We need the right-hand wall of a reflow oven's chamber. x is from the middle plane, y back from the case front, z up from the bench.
- The tray passes at x = 119.5, no higher than z = 51, and its rear end stops at y = 209. The wall's inner face is at x = 122.
- It joins a hood with its roof's underside at z = 101.5 and its rear wall's inside at y = 216. The hood's front slopes at 45° from y = 45.5, z = 102. Its rear wall is open up to z = 25 and out to x = 113.5, for the drawer's striker.
- It stands on a seat at z = 16.8, held at x = 141, y = 52, 117 and 182 by M3 screws. The seat begins at y = 46; in front of it is the case floor, at z = 13.
- Two heaters enter from outside at y = 69 and 159, z = 86. Their 17 mm caps step down to 11 mm level with the inner face. A flat plate outside retains them with 0.8 mm of end play; its M3 screws are at y = 94 and 134.
- Fingers at the open mouth must not reach the live terminals outside the wall. The case wall is at x = 154. Above z = 76 the cover and the insulation close the front.
- A 1 mm cover tab is screwed on at x = 140, z = 66, with an M3 head 2.4 mm high. The shut door's hot face is at y = 19.
- 240 °C, flux; 3,000 a year.

The wall does three jobs: it closes the chamber, holds the heaters' plate and guards their terminals. I fold all of it from one 0.8 mm sheet of stainless 304, laser-cut, which bears the heat and flux. The gauge also sets the heaters' play: the caps' shoulders are level with the inner face and the plate lies on the outer one, 0.8 mm away.

The heater holes are 18 mm, so a 17 mm cap passes with 0.5 mm all round. Between them, two 4.5 mm holes locate weld nuts on the inside, which leaves the outside flat for the plate.

At the front the sheet turns outward as a cheek and ends at x = 153.5, 0.5 mm from the case, so no finger gets past. Its nose is 0.5 mm behind the door. From there it slants back to y = 23.5, because tab and screw head need 3.4 mm; the head then clears the door by 1.1 mm.

Flanges 12 mm wide lie under the roof and against the rear wall for spot welds. A foot turned outward takes the three screws.

The model, in FreeCAD:

```python
"""Right liner side."""

import math
import FreeCAD as App
import Part
from FreeCAD import Vector

SIDES = (-1, 1)
STEEL = 1.0
STAINLESS = 0.8
BEND = 2 * STEEL  # outer radius
BRIGHT_BEND = 2 * STAINLESS
SEAM_HOLE = 4
WELD_NUT_PILOT = (4.5, 0.55)
FOOT_H = 12
SEAM_Z = 75
FLOOR_Z = FOOT_H + STEEL
CHEEK_Y = 23.5
TAB_X = 140
TAB_Z = 66
CHAMBER_HALF, CHEEK_X = 122, 153.5
WALL_X = CHAMBER_HALF + STAINLESS
MOUTH_Y, CHEEK_SLANT = 19.5, 22  # lintel, floor lip and the cheeks' noses frame the mouth, 0.5 behind the shut door
HOOD_T = 0.5
ROOF_Z = 102
CHAMBER_Y = 216.5
EAVE_Z, SKIRT_Z = SEAM_Z + STEEL, FLOOR_Z + HOOD_T
KNEE_Y = MOUTH_Y + ROOF_Z - EAVE_Z
STANDOFF = 3
LINER_Z = FLOOR_Z + STANDOFF + STAINLESS
LAP, WALL_FOOT_X, WALL_FOOT_Y = 12, 146, (46, 208)  # spot-welded flanges and foot
LINER_SCREW_X, LINER_SCREW_Y = 141, (52, 117, 182)
STRIKER_PASS_Z = 25
MIDDLE_Y, HEATER_PITCH, HEATER_Z = 114, 90, 86
HEATER_Y = [MIDDLE_Y + s * HEATER_PITCH / 2 for s in SIDES]
CAP_D = 17
CAP_PLAY = 0.5
PLATE_PITCH = 40
PLATE_SCREW_Y = [MIDDLE_Y + s * PLATE_PITCH / 2 for s in SIDES]


def rounded(points, radii):
    """Face in XY with the given radius at each corner, 0 for a sharp one."""
    bends = []
    for i, (p, r) in enumerate(zip(points, radii)):
        back = (points[i - 1] - p).normalize()
        ahead = (points[(i + 1) % len(points)] - p).normalize()
        half = back.getAngle(ahead) / 2
        setback = r / math.tan(half)
        middle = p + (back + ahead).normalize() * (r / math.sin(half) - r)
        bends.append((p + back * setback, middle, p + ahead * setback))
    edges = []
    for i, (start, middle, end) in enumerate(bends):
        if radii[i] > 0:
            edges.append(Part.Arc(start, middle, end).toShape())
        edges.append(Part.LineSegment(end, bends[(i + 1) % len(bends)][0]).toShape())
    return Part.Face(Part.Wire(edges))


def folded(corners, t, radius=None):
    """Section of a sheet that runs along the corners and lies to their left."""
    line, radius = [Vector(*c) for c in corners], radius or t
    ways = [(b - a).normalize() for a, b in zip(line, line[1:])]
    lefts = [Vector(-w.y, w.x, 0) for w in ways]
    other = [p + (a + b) * (t / (1 + a.dot(b))) for p, a, b in zip(line, lefts[:1] + lefts, lefts + lefts[-1:])]
    line_radii, other_radii = [0] * len(line), [0] * len(line)
    for k in range(1, len(line) - 1):
        inner, outer = (other_radii, line_radii) if ways[k - 1].cross(ways[k]).z > 0 else (line_radii, other_radii)
        inner[k] = radius
        outer[k] = radius + t
    return rounded(line + other[::-1], line_radii + other_radii[::-1])


def across(y):
    """The upright plane at y, with x and z as in the product; its normal points to the front."""
    return App.Placement(Vector(0, y, 0), App.Rotation(Vector(1, 0, 0), 90))


def sheet(section, placement, length):
    """The section, placed and extruded along its plane's normal."""
    section.Placement = placement
    return section.extrude(placement.Rotation.multVec(Vector(0, 0, length)))


def level(z):
    """The horizontal plane at z."""
    return App.Placement(Vector(0, 0, z), App.Rotation())


roof, rear = ROOF_Z - HOOD_T, CHAMBER_Y - HOOD_T
y0, y1, z0, z1 = MOUTH_Y + BRIGHT_BEND, rear - BRIGHT_BEND, LINER_Z + BRIGHT_BEND, roof - BRIGHT_BEND
foot_from, foot_to = WALL_FOOT_Y
nose_y = y0 - BRIGHT_BEND * math.tan(math.radians(90 + CHEEK_SLANT) / 2)
flat_x = CHAMBER_HALF + (CHEEK_Y - nose_y) / math.tan(math.radians(CHEEK_SLANT))
cheek = [(CHAMBER_HALF, MOUTH_Y + LAP), (CHAMBER_HALF, nose_y), (flat_x, CHEEK_Y), (CHEEK_X, CHEEK_Y)]

outline = [(y0, SKIRT_Z), (foot_from - STEEL, SKIRT_Z), (foot_from - STEEL, z0), (y1, z0), (y1, z1), (MOUTH_Y + z1 - EAVE_Z, z1), (y0, EAVE_Z + BRIGHT_BEND)]
wall = Part.Face(Part.makePolygon([Vector(CHAMBER_HALF, y, z) for y, z in outline + outline[:1]]))
side = wall.extrude(Vector(STAINLESS, 0, 0))

# cheek, which slants back from its nose to clear the cover's screw; foot, and laps under the hood's roof and rear wall
side = side.multiFuse([
    sheet(folded(cheek, STAINLESS), level(SKIRT_Z), EAVE_Z - SKIRT_Z),
    sheet(folded([(CHAMBER_HALF, LINER_Z + LAP), (CHAMBER_HALF, LINER_Z), (WALL_FOOT_X, LINER_Z)], STAINLESS), across(foot_to), foot_to - foot_from),
    sheet(folded([(WALL_X, roof - LAP), (WALL_X, roof), (WALL_X - LAP, roof)], STAINLESS), across(y1 - BEND), y1 - BEND - KNEE_Y - LAP / 2),
    sheet(folded([(WALL_X, rear - LAP), (WALL_X, rear), (WALL_X - LAP, rear)], STAINLESS), level(STRIKER_PASS_Z + BEND), z1 - STRIKER_PASS_Z - 2 * BEND),
]).removeSplitter()

holes = [Part.makeCylinder(CAP_D / 2 + CAP_PLAY, STAINLESS, Vector(CHAMBER_HALF, y, HEATER_Z), Vector(1, 0, 0)) for y in HEATER_Y]
holes += [Part.makeCylinder(WELD_NUT_PILOT[0] / 2, STAINLESS, Vector(CHAMBER_HALF, y, HEATER_Z), Vector(1, 0, 0)) for y in PLATE_SCREW_Y]
holes.append(Part.makeCylinder(WELD_NUT_PILOT[0] / 2, STAINLESS, Vector(TAB_X, CHEEK_Y, TAB_Z), Vector(0, 1, 0)))
holes += [Part.makeCylinder(SEAM_HOLE / 2, STAINLESS, Vector(LINER_SCREW_X, y, LINER_Z)) for y in LINER_SCREW_Y]

result = side.cut(holes).removeSplitter()
Part.show(result)
```
